A cable chain on a 3D printer needs a fixed end that also takes the pull off its cables. The links are 38 mm wide, 20 mm high and 30 mm inside, and join by side pins of 4.8 mm that reach 18.1 mm from the middle, into blind 5 mm eyes 1.2 mm deep. The chain's first pins go into this part, with their axis 10.1 mm above a flat metal tray. The tray has two 3.4 mm holes for M3 screws with nuts beneath, 20 and 60 mm behind that axis and both 4 mm to the right of the chain's middle, seen from above and looking toward the moving chain. Under one of the two trays the nuts sink into the 6.8 mm core holes of a post, so these places are fixed. On one of the two chains, a still length of the same links carries on from the opposite end. Cables of up to 6 mm run straight through. The load is only the drag of chain and cables, under 10 N, but it reverses all day. Screws must be reached from above, as the chain may already be in place. That makes 80 a year.

The part is a link drawn out to 80 mm between its pin axes, with eyes at one end for the moving chain and pins at the other for the still length. One shape then serves both chains. The eyes are 5 mm and 1.2 mm deep; the pins are 4.6 mm, which allows for the printed surface.

Between the ends it is a closed channel, 30 mm wide inside, with a 3 mm floor on the tray, 4 mm walls and a 2 mm roof. Two countersunk M3 screws, 40 mm apart, hold the floor and leave it smooth for the cables. An 8 mm hole in the roof above each one lets screw and key through. Two slots in the roof, 26 mm apart, take a cable tie, so that a pull on the cables ends here and not at a plug.

Nylon powder printing makes channel, pins and blind eyes together, and nylon ears spring enough to snap over the links.

CAD program (CadQuery, mm):

```python
"""Chain anchor. The origin lies midway between its own pins; x runs to the eyes at 80, z is up, and the tray is at z = -10.1."""

import cadquery as cq

SHEET = 1.9
CLEARANCE = {3: 3.4, 4: 4.5, 5: 5.5}
COUNTERSINK = {3: 6.72, 4: 8.96}  # ISO 10642
PRINT_PLAY = 0.4
POST_H = 700
LINK_H = 20
LINK_W = 38
LINK_INSIDE = 30
LINK_EAR = 1.9
LINK_PIN = 5
LINK_GAP = 0.3
LINK_PIN_L, LINK_SKIN, TIE_SPAN = 3.1, 0.7, 26
TRAY_TOP = POST_H + 2 + SHEET
CHAIN_LOW = TRAY_TOP + 0.1 + LINK_H / 2
ANCHOR_L, ANCHOR_FLOOR, ANCHOR_HOLES = 80, 3, [(20, -4), (60, -4)]
EAR_ROOT = LINK_H / 2 + LINK_GAP


def ear(root, eye, tip, r, outer):
    """An ear on the +y side, from x = root to a round end about x = eye, with its outer face at y = outer."""
    return (
        cq.Workplane("XZ", origin=(0, outer, 0))
        .moveTo(root, r)
        .lineTo(eye, r)
        .threePointArc((tip, 0), (eye, -r))
        .lineTo(root, -r)
        .close()
        .extrude(LINK_EAR)
    )


def pin_ear():
    r = LINK_H / 2 - LINK_GAP
    pin = (
        cq.Workplane("XZ", origin=(0, LINK_INSIDE / 2 + LINK_PIN_L, 0))
        .circle((LINK_PIN - PRINT_PLAY) / 2)
        .extrude(LINK_PIN_L)
    )
    return ear(EAR_ROOT, 0, -r, r, LINK_INSIDE / 2 + LINK_EAR).union(pin)


def eye_ear(start, eye):
    r = LINK_H / 2
    socket = (
        cq.Workplane("XZ", origin=(eye, LINK_W / 2 - LINK_SKIN, 0))
        .circle(LINK_PIN / 2)
        .extrude(LINK_EAR - LINK_SKIN)
    )
    return ear(start, eye, eye + r, r, LINK_W / 2).cut(socket)


foot = TRAY_TOP - CHAIN_LOW
floor = foot + ANCHOR_FLOOR

anchor = cq.Workplane("XY", origin=(EAR_ROOT, 0, foot)).box(
    ANCHOR_L - 2 * EAR_ROOT, LINK_W, LINK_H / 2 - foot, centered=(False, True, False)
)
channel = cq.Workplane("XY", origin=(0, 0, floor)).box(
    ANCHOR_L, LINK_INSIDE, LINK_H / 2 - 2 - floor, centered=(False, True, False)
)
# for the cable tie that relieves the cables
tie_slots = (
    cq.Workplane("XY", origin=(ANCHOR_L / 2, 0, LINK_H / 2))
    .pushPoints([(0, -TIE_SPAN / 2), (0, TIE_SPAN / 2)])
    .box(5, 2, 6)
)
anchor = anchor.cut(channel).cut(tie_slots)

for side in (pin_ear(), eye_ear(ANCHOR_L - EAR_ROOT, ANCHOR_L)):
    anchor = anchor.union(side).union(side.mirror("XZ"))

anchor = (
    anchor.copyWorkplane(cq.Workplane("XY", origin=(0, 0, LINK_H / 2)))
    .pushPoints(ANCHOR_HOLES)
    .hole(8, LINK_H / 2)
    .copyWorkplane(cq.Workplane("XY", origin=(0, 0, floor)))
    .pushPoints(ANCHOR_HOLES)
    .cskHole(CLEARANCE[3], COUNTERSINK[3], 90)
)

result = anchor
```
